Six hundred thousand of these a year keep links and plates in place along the plain 2 mm steel rods and pins of a toy kit. Children push them on by hand, and must be able to slide them to leave a link just free. On the crank, one also spaces the link off the boss that holds the pin: a screw head 10 mm from the pin's axis stands 1.8 mm above that boss, and the link sweeps over it. Sideways loads are a few newtons, at 40 rpm, indoors.

It has to hold on a smooth rod and still slide under a child's fingers, so it grips by its own stretch: a ring of TPU with a 1.8 mm bore on a 2 mm rod. A metal ring would need a set screw and a tiny key.

Length comes from the screw head. At 3 mm the collar lifts the link 1.2 mm clear of it, even with the link resting on the collar. The outside is 4.5 mm, a wall of 1.35 mm, which is also enough to pick up.

Both ends are alike, with a 0.3 mm chamfer in the bore to find the rod and a 0.5 mm radius outside, so it goes on either way round. At this number it is moulded in a tool with many cavities.

CAD program (OpenSCAD, mm):

```openscad
// Collar.

$fn = 96;

eps = 0.01;

rod_d = 2;
collar_bore = rod_d - 0.2;  // a soft collar grips the plain rod
lead_in = 0.3;
collar_d = 4.5;
collar_l = 3;
collar_r = 0.5;

// Half section: x is the radius, y the height
module section() {
    difference() {
        // outer corners rounded; the inner side runs past the axis and is cut away
        intersection() {
            offset(r = collar_r) offset(delta = -collar_r)
                translate([-collar_d / 2, 0]) square([collar_d, collar_l]);
            translate([collar_bore / 2, -eps])
                square([collar_d, collar_l + 2 * eps]);
        }
        // lead-in at both ends of the bore
        polygon([
            [collar_bore / 2 - eps, -eps],
            [collar_bore / 2 + lead_in + eps, -eps],
            [collar_bore / 2 - eps, lead_in + eps]
        ]);
        polygon([
            [collar_bore / 2 - eps, collar_l + eps],
            [collar_bore / 2 + lead_in + eps, collar_l + eps],
            [collar_bore / 2 - eps, collar_l - lead_in - eps]
        ]);
    }
}

rotate_extrude() section();
```
